We need a cover for the open hub of a pool robot's wheel. It keeps leaves off the central screw and must come off from outside for service.

Measure from the wheel's seat face, z = 0, outward positive, on the wheel's axis. The seat runs from radius 33 to 35.4 mm. Inside it is a recess of 33 mm radius whose floor lies between z −14.3 and −16.8. Two opposite windows pass through that floor, each 9 mm wide, from radius 27.5 to 31.3. Behind them 25 mm are free. The axle's retainer reaches z −11.5 at radius 17.5.

The cap turns with the wheel at 30 rpm in chlorinated water and sun. It is the robot's widest point, so laid on its side the drained robot may rest 37 N on it. Stand no more than 5.7 mm proud of the seat, which keeps the robot within its width of 400 mm. Quantity: 120,000 a year.

A cap that is made 120,000 times a year and must come off from outside should need no screw. Two moulded hooks reach through the windows and catch under the recess floor with 0.25 mm of play.

Each hook overlaps its window's edge by 0.7 mm. The leg is free for about 14 mm below the cap's rim and 1.9 mm thick there, so snapping in strains it by 1.5 × 1.9 × 0.7 / 14² = 1.0 %, which ASA takes. ASA also stands the sun.

To come off from outside, the cap needs a catch that lets go and an edge that gives hold. A catch that is flat for its first 0.4 mm would give a pull no slope to push the hooks inward, so it is ramped at 45° from the leg outward. Bending a leg by 0.7 mm takes 8 × 1.9³ × 2300 × 0.7 / (4 × 14³) = 8 N, with 2300 MPa for ASA's stiffness. At a friction of 0.3 each hook then lets go at about 8 × 1.3 / 0.7 = 15 N.

A smooth edge on the seat gives no hold, so the flange has a notch in its underside over one hook, 8 mm wide, 0.7 mm high and 1.6 mm deep, in which a small screwdriver is twisted. That hook is free once it has risen 0.25 + 0.7 = 0.95 mm, and a blade 3 mm wide lifts the edge by up to 3 − 0.7 = 2.3 mm. The raised edge can then be pulled to free the other hook. The flange's edge is 1.7 mm high, so that 1 mm of wall stands over the blade; an edge of 0.9 mm would leave 0.2 mm. The pull that releases the cap has still to be tested.

A ring 3 mm deep enters the recess with about 0.2 mm of radial clearance and centres the cap. Along the line of the hooks their legs, 0.1 mm from the windows' edges, touch first, and bend a little before the ring bears. The flange, 35 mm in radius, bears on the seat and takes the 37 N.

The face is a shallow dished shell about 2 mm thick, 5.6 mm proud at its highest ring, with a rounded shoulder toward the edge.

The part in build123d (millimetres):

```python
"""Hub cap. Origin on its seat."""

import math
from build123d import *

DOWN = (0, 0, -1)
AFT = (0, 1, 0)
SIDES = (1, -1)  # the hooks stand on +x and -x
DRAFT = 0.6
CAP_SEAT, CAP_R, DISH_FLOOR = 43.3, 35, 26.5  # the seat's height, the cap's radius, the height of the recess floor's underside; both heights count from a plane 43.3 below the seat
CAP_LEG_R, BARB, SNAP_PLAY = 31.2, 0.8, 0.25
NOTCH_W, NOTCH_H, NOTCH_DEPTH = 8, 0.7, 1.6  # a small screwdriver is twisted in it to lift the cap


def tan(degrees):
    return math.tan(math.radians(degrees))


def at_y(y):
    return Plane.XZ.offset(-y)


def outline(plane, *corners):
    """A polygon; a corner (u, v, r) is rounded."""
    face = Face(Wire.make_polygon([c[:2] for c in corners]))
    for u, v, *radius in corners:
        if radius and radius[0]:
            face = face.fillet_2d(radius[0], [face.vertices().sort_by_distance((u, v))[0]])
    return plane * face


def web(sketch, across, thickness, way):
    """Extrudes a sketch across the mould's pull; both ends have draft, so that it narrows along way."""
    across, way = Vector(across), Vector(way)
    root = Vector(sketch.vertices().sort_by(Axis((0, 0, 0), way))[0]) - way * 0.1
    body = Solid.extrude(sketch, across * thickness)
    for origin, inward in ((root, across), (root + across * thickness, -across)):
        body = body.split(Plane(origin, z_dir=inward - way * tan(DRAFT)), Keep.TOP)
    add(body)


catch = DISH_FLOOR - CAP_SEAT - SNAP_PLAY + 0.1  # top of the catch's ramp; the play is that at the window's edge, 0.1 outside the leg
with BuildPart() as cap:
    with BuildSketch(Plane.XZ):
        with BuildLine():
            TangentArc((0, 3.2), (10, 5.6), tangent=(1, 0))
            FilletPolyline((10, 5.6), (26, 5.6), (CAP_R, 1.7), radius=8)
            Polyline((CAP_R, 1.7), (CAP_R, 0), (32.8, 0), (32.75, -3), (30.9, -3), (30.85, 1.1), (25.5, 3.5), (10.3, 3.5))
            TangentArc((0, 1.1), (10.3, 3.5), tangent=(1, 0))
            Line((0, 1.1), (0, 3.2))
        make_face()
    revolve(axis=Axis.Z)
    for s in SIDES:
        web(outline(at_y(-4), *[(s * r, z) for r, z in ((CAP_LEG_R - 2, 2), (CAP_LEG_R, 1.5), (CAP_LEG_R, catch), (CAP_LEG_R + BARB, catch - BARB), (CAP_LEG_R - 0.4, catch - 3.5), (CAP_LEG_R - 1.6, catch - 3.5))]), AFT, 8, DOWN)  # hook; its catch is ramped at 45 degrees, so that a pull frees it
    with Locations((CAP_R, 0, 0)):
        Box(2 * NOTCH_DEPTH, NOTCH_W, 2 * NOTCH_H, mode=Mode.SUBTRACT)  # notch under the flange, over the hook on +x

result = cap.part
```
